- Carries cooling water through the roof of a drum under a vacuum pump. It takes heat from the pump's base above and the motor's electronics below.
- Datum: pump axis and the drum's top face; angles run anticlockwise from above, starting at the water block.
- Water block: two sockets, 8.1 mm across, facing the axis. They are 36 mm apart, 6 mm below the top face, with their bottoms in a plane 113 mm from the axis. The block is stainless steel; joints must be permanent.
- The drum gets a groove to suit, up to 10 mm deep, filled with heat-conducting epoxy.
- Keep clear of the central 103 mm opening and four 6.6 mm screw holes: at 78 mm radius, −33 and 205°; at 82 mm, 41 and 131°.
- Water: 15 to 30 °C, up to 6 bar, 1.5 L/min, up to 700 W of heat.
- No joint may lie between the sockets.
- 400 a year.

A leak here could reach the electronics, so the water path is one unbroken tube from socket to socket. I bend it from 8 × 1 mm stainless 304, which resists the water and can be brazed into the stainless block.

- **Loop:** 270° round the axis at 64 mm centre radius. The tube then covers 60 to 68 mm, which leaves 8.5 mm to the central opening. The nearest screw hole is about 5 mm from a leg.
- **Legs:** two 45° bends of 24 mm radius, three times the tube's diameter, bring the ends parallel and 36 mm apart. Straights of 28.6 mm between the bends give the bending tool something to grip.
- **Pressure:** 0.6 MPa × 3 / 1 = 1.8 MPa in the wall.
- **Flow:** 25 cm³/s through the 6 mm bore is 0.9 m/s. Even 700 W warms the water by only 700 / (0.025 × 4,190) = 6.7 K.

CAD program (CadQuery, mm):

```python
"""Cooling tube: z = 0 is the height of its centre line, 6 mm below the drum's top face; x runs from the pump axis toward the water block."""

import math
import cadquery as cq


def polar(r, *angles):
    return [(r * math.cos(math.radians(a)), r * math.sin(math.radians(a))) for a in angles]


WATER_BACK = 105
WATER_Y = 18
TUBE_D = 8
TUBE_WALL = 1
LOOP_R = 64
TUBE_BEND = 24
TUBE_TURN = 45
SOCKET_L = 8
TUBE_COS, TUBE_SIN = polar(1, TUBE_TURN)[0]
TUBE_SLANT = ((LOOP_R + TUBE_BEND) * TUBE_COS - WATER_Y - TUBE_BEND) / TUBE_SIN
TUBE_LEG = WATER_BACK + SOCKET_L - (LOOP_R + TUBE_BEND) * TUBE_SIN - TUBE_SLANT * TUBE_COS


def tube_path():
    end_x = WATER_BACK + SOCKET_L
    bend_x = end_x - TUBE_LEG
    loop_x, loop_y = LOOP_R * TUBE_SIN, LOOP_R * TUBE_COS
    slant_x, slant_y = loop_x + TUBE_SLANT * TUBE_COS, loop_y - TUBE_SLANT * TUBE_SIN
    return (
        cq.Workplane("XY")
        .moveTo(end_x, WATER_Y)
        .lineTo(bend_x, WATER_Y)
        .tangentArcPoint((slant_x, slant_y), relative=False)
        .lineTo(loop_x, loop_y)
        .threePointArc((-LOOP_R, 0), (loop_x, -loop_y))
        .lineTo(slant_x, -slant_y)
        .tangentArcPoint((bend_x, -WATER_Y), relative=False)
        .lineTo(end_x, -WATER_Y)
        .wire()
    )


tube = (
    cq.Workplane("YZ", origin=(WATER_BACK + SOCKET_L, WATER_Y, 0))
    .circle(TUBE_D / 2)
    .circle(TUBE_D / 2 - TUBE_WALL)
    .sweep(tube_path())
)

result = tube
```
